- Corner upright of a box round a magnet coil. It holds two side walls and the roof. Four to a box, 160 a year.
- Datum: the vertical edge where the two walls' inner faces meet, at the top of the steel deck on which the post stands.
- Walls: 6 mm panels that lie against the post's two outer faces, at right angles. Each is held by one M6 x 16 screw over a 1.6 mm washer, 13 mm from the corner and 50 mm up.
- The walls come off for service. Their screws must turn from outside alone, also with the box closed.
- Roof: a flat steel bar, 25 x 3 mm, lies on the post with its top face 117 mm up.
- Load: a push of 100 N at 120 mm height, more than it takes to tip the 30 kg trolley below sideways.
- Indoors, with dew possible.

Two walls meet here at a right angle, so an angle section gives each a flat face to lie on. I take 25 x 25 x 3 mm in S235, as wide as the bar on top. The length is 117 - 3 = 114 mm.

Nobody can hold a nut inside the closed box. Each flange therefore has an 8.7 mm hole for an M6 self-clinching nut, pressed in before the post is welded to the deck.

Both holes are at the same height, so the screws could collide. Each screw ends 16 - 1.6 - 6 = 8.4 mm inside its outer face, and the other screw's near side is at 13 - 3 = 10 mm. They pass with 1.6 mm to spare.

If one post took the whole push, its foot would see 100 x 120/350 = 34 MPa, with a section modulus of about 350 mm³. The steel yields at 235 MPa.

The post is sawn square, drilled in a jig, and painted after welding.

The part in OpenSCAD (millimetres):

```openscad
// Post.

$fn = 96;

CLINCH_HOLE = 8.7;  // for M6 self-clinching nuts
ANGLE = 25;
ANGLE_T = 3;  // drawn without its root radius
FRAME_H = 117;
PANEL_SCREW_IN = 13;
PANEL_SCREW_H = 50;
POST_L = FRAME_H - ANGLE_T;
eps = 0.01;

module make_angle(length) {
    linear_extrude(length)
        union() {
            square([ANGLE, ANGLE_T]);
            square([ANGLE_T, ANGLE]);
        }
}

module clinch_hole() {
    translate([0, 0, -eps])
        cylinder(h = ANGLE_T + 2 * eps, d = CLINCH_HOLE);
}

module post() {
    difference() {
        make_angle(POST_L);
        translate([PANEL_SCREW_IN, 0, PANEL_SCREW_H])
            rotate([-90, 0, 0])
                clinch_hole();
        translate([0, PANEL_SCREW_IN, PANEL_SCREW_H])
            rotate([0, 90, 0])
                clinch_hole();
    }
}

post();
```
